A small robot wheel turns on a stub shaft fixed to the floor of its steel rotor cup. The torque bypasses the shaft; it only locates and carries the wheel.

From the cup's outer face, going inward:
- Cup floor: 1.5 mm thick, 15 mm hole with a 0.5 mm countersink outside. The joint must be permanent, made with a press.
- Bearing with 6 mm bore from 3.0 to 8.0 mm; inner ring touches up to 8.2 mm diameter.
- Bearing with 5 mm bore from 11.4 to 16.4 mm, fitted from the far end and held both ways, at that end by a 0.2 mm shim and a DIN 471 circlip.
- Beyond 18.2 mm the lead's plug must pass sideways out of the hub.

Outward, a cover with a 10.2 mm bore centres on the shaft, which stays visible in a recess 1.3 mm above the cup.

Worst load: a fall puts 431 N on the first bearing and 118 N on the second. Wet floors; 50,000 a year.

The visible end and wet floors ask for stainless steel, and the bearing seats for some hardness. Grade 420, tempered to 25 HRC, gives both and can still be staked. The part is round throughout, so it is turned from bar, with journals and neck ground.

The neck is 15.02 mm and presses into the cup from inside until a 17.2 mm collar meets the floor. A ring punch then sinks a groove 0.4 mm deep in the neck's face and spreads its rim into the countersink.

A 7.8 mm shoulder stops the first bearing by its inner ring only. The step from 6 to 5 mm stops the second, and the circlip groove, 4.8 × 0.7 mm, lies just past the shim. Both journals are 0.005 mm over nominal for a light press.

In the fall, bending at the shoulder is 118 × 10.9 + 431 × 2.5 = 2.4 N m, or about 110 MPa in 6 mm. The tail ends at 18 mm.

The model, in FreeCAD:

```python
"""Shaft."""

import FreeCAD as App
import Part
from FreeCAD import Vector

FACE_Z = 33
FILM_T = 0.2
RECESS_DEPTH = 0.9
COVER_T = 2
COVER_Z = FACE_Z - FILM_T - COVER_T
CUP_T = 1.5
CUP_HOLE_D, CUP_COUNTERSINK = 15, 0.5
HEAD_D = 10
HEAD_HIGH = FACE_Z - RECESS_DEPTH - COVER_Z
NECK_D = CUP_HOLE_D + 0.02  # pressed into the cup
COLLAR_D, COLLAR_T, SHOULDER_D = 17.2, 0.9, 7.8
STAKE_R, STAKE_WIDTH, STAKE_DEPTH = 6.9, 0.7, 0.4  # the ring punch that spreads the neck into the cup's countersink
BEARING_WIDTH = 5  # both are shielded, with MC5 play of 13 to 20 microns, and tight on the shaft only
FRONT_BORE = 6
REAR_BORE = 5
FRONT_JOURNAL_D, REAR_JOURNAL_D = FRONT_BORE + 0.005, REAR_BORE + 0.005  # k5
RIB_Z = 19.4
RIB_FRONT_Z = 22
WAVE_HIGH = 0.8
FRONT_BEARING_Z, REAR_BEARING_Z = RIB_FRONT_Z + WAVE_HIGH, RIB_Z - BEARING_WIDTH
CLIP_GROOVE_D = 4.8
CLIP_GROOVE_WIDTH = 0.7
SHIM_T = 0.2
SHIM_Z = REAR_BEARING_Z - SHIM_T
CLIP_Z = SHIM_Z - CLIP_GROOVE_WIDTH
SHAFT_END_Z = 12.8
LEAD_IN, EDGE_BREAK = 0.3, 0.1
POST_END_Z = FRONT_BEARING_Z + BEARING_WIDTH


def shaft_section(staked=True):
    """Radius and height above the cup's outer face, from the head's top to the tail."""
    neck, front, rear, collar = NECK_D / 2, FRONT_JOURNAL_D / 2, REAR_JOURNAL_D / 2, -CUP_T - COLLAR_T
    shoulder, step, groove, end = (z - COVER_Z for z in (POST_END_Z, RIB_Z, CLIP_Z, SHAFT_END_Z))
    if staked:
        rim = [(STAKE_R - STAKE_WIDTH / 2, 0), (STAKE_R, -STAKE_DEPTH), (STAKE_R + STAKE_WIDTH / 2, 0), (neck + CUP_COUNTERSINK, 0), (neck, -CUP_COUNTERSINK)]
    else:
        rim = [(neck - EDGE_BREAK, 0), (neck, -EDGE_BREAK)]
    return [(0, HEAD_HIGH), (HEAD_D / 2 - EDGE_BREAK, HEAD_HIGH), (HEAD_D / 2, HEAD_HIGH - EDGE_BREAK), (HEAD_D / 2, 0), *rim, (neck, -CUP_T),
            (COLLAR_D / 2, -CUP_T), (COLLAR_D / 2, collar), (SHOULDER_D / 2, collar), (SHOULDER_D / 2, shoulder),
            (front, shoulder), (front, step + EDGE_BREAK), (front - EDGE_BREAK, step), (rear, step),
            (rear, groove + CLIP_GROOVE_WIDTH), (CLIP_GROOVE_D / 2, groove + CLIP_GROOVE_WIDTH), (CLIP_GROOVE_D / 2, groove), (rear, groove),
            (rear, end + LEAD_IN), (rear - LEAD_IN, end), (0, end)]


staked = True

points = [Vector(r, 0, z) for r, z in shaft_section(staked)]
profile = Part.Face(Part.makePolygon(points + points[:1]))
shaft = profile.revolve(Vector(0, 0, 0), Vector(0, 0, 1), 360)

result = shaft
Part.show(result)
```
